We need a conductor from the supply terminal to the fixed contact in each pole of a 100 A breaker: 200,000 a year. Keep it below 3.5 A/mm². Measure z forward from its seat in the case and y toward the supply from the contact's centre, in mm.

- Case: flat seat, 16.4 between walls. An M4 screw comes from behind at y = 8.5 and ends at z = 2.5; a recess round it is 7.3 wide and 1.3 deep.
- Contact tip: 8 × 8 × 2, its working face at z = 5.
- Steel arc runner: 12 × 10, on the same face as the tip, from y = 4 to 14, covering the screw.
- Fibre baffle: stands on that face from y = 14.3 to 15.3. The cable must stop short of it.
- Terminal cage: 12 wide inside, 11 long, centred on y = 30.7. Its M6 screw presses on the conductor's front with an estimated 2.65 kN, still to be tested, and draws the cable up against the rear, at z = 12.5.

The strap carries 100 A from a raised terminal down to a contact near the case floor. It is stamped and bent from 3 mm copper, 16 mm wide, then silver-plated.

A crank lifts the terminal end by 12.5 mm, which makes room for the cable behind it. Its riser also stops the cable's end. Both bends have an inside radius of 3 mm, one thickness. The first begins 15.3 mm from the tip's centre, so tip, runner and baffle all stand on flat metal.

The terminal end narrows to 11.4 mm and passes through the 12 mm cage with 0.3 mm a side. This is the smallest section: 11.4 × 3 = 34 mm², or 2.9 A/mm². Beside the M4 thread there are (16 − 4) × 3 = 36 mm².

The thread is lengthened to 4 mm by a collar drawn 1 mm out of the rear face. It points rearward because the arc runner has to lie flat over the front of the hole.

The part in CadQuery (millimetres):

```python
"""Line strap.

y runs from the breaker's middle and z from the back of its case:
the contact's centre is at y = 36, and the strap's seat at z = 10.
"""

import cadquery as cq

LENGTH = 150
END = LENGTH / 2
SEAM = 47
PAD = 10
STRAP_T = 3
STRAP_W = 16
TONGUE_W = 11.4
STRAP_Z = 22.5
STRAP_END = 73
STRAP_COLLAR = 1
COLLAR_L = 11
COLLAR_Y = 66.7
TIP_Y = 36
LINE_SCREW = (0, 44.5)
BOTH = (1, -1)


def corners(*points):
    """Selects the two edges across the strap at the given (y, z) corners."""
    a, b = (cq.selectors.NearestToPointSelector((0, y, z)) for y, z in points)
    return a + b


riser = 55.8
front, back = riser - STRAP_T / 2, riser + STRAP_T / 2
strap = (
    cq.Workplane("YZ")
    .polyline([
        (TIP_Y - 5, PAD),
        (back, PAD),
        (back, STRAP_Z),
        (STRAP_END, STRAP_Z),
        (STRAP_END, STRAP_Z + STRAP_T),
        (front, STRAP_Z + STRAP_T),
        (front, PAD + STRAP_T),
        (TIP_Y - 5, PAD + STRAP_T),
    ])
    .close()
    .extrude(STRAP_W / 2, both=True)
    .edges(corners((front, PAD + STRAP_T), (back, STRAP_Z)))
    .fillet(STRAP_T)
    .edges(corners((back, PAD), (front, STRAP_Z + STRAP_T)))
    .fillet(2 * STRAP_T)
)

# Narrows the strap's end to pass through the terminal cage (COLLAR_L, COLLAR_Y).
tongue_y = COLLAR_Y - COLLAR_L / 2 - 0.1
strap = strap.cut(
    cq.Workplane("XY")
    .pushPoints([(i * (TONGUE_W / 2 + STRAP_W) / 2, (tongue_y + END) / 2) for i in BOTH])
    .rect(STRAP_W - TONGUE_W / 2, END - tongue_y)
    .extrude(SEAM)
)

# An M4 thread, lengthened by a collar drawn out of the strip's face.
collar = (
    cq.Workplane("XY", origin=(0, 0, PAD))
    .center(*LINE_SCREW)
    .circle((4 + STRAP_T) / 2)
    .extrude(-STRAP_COLLAR)
)
thread = cq.Workplane("XY").center(*LINE_SCREW).circle(4 / 2).extrude(SEAM)

result = strap.union(collar).cut(thread)
```
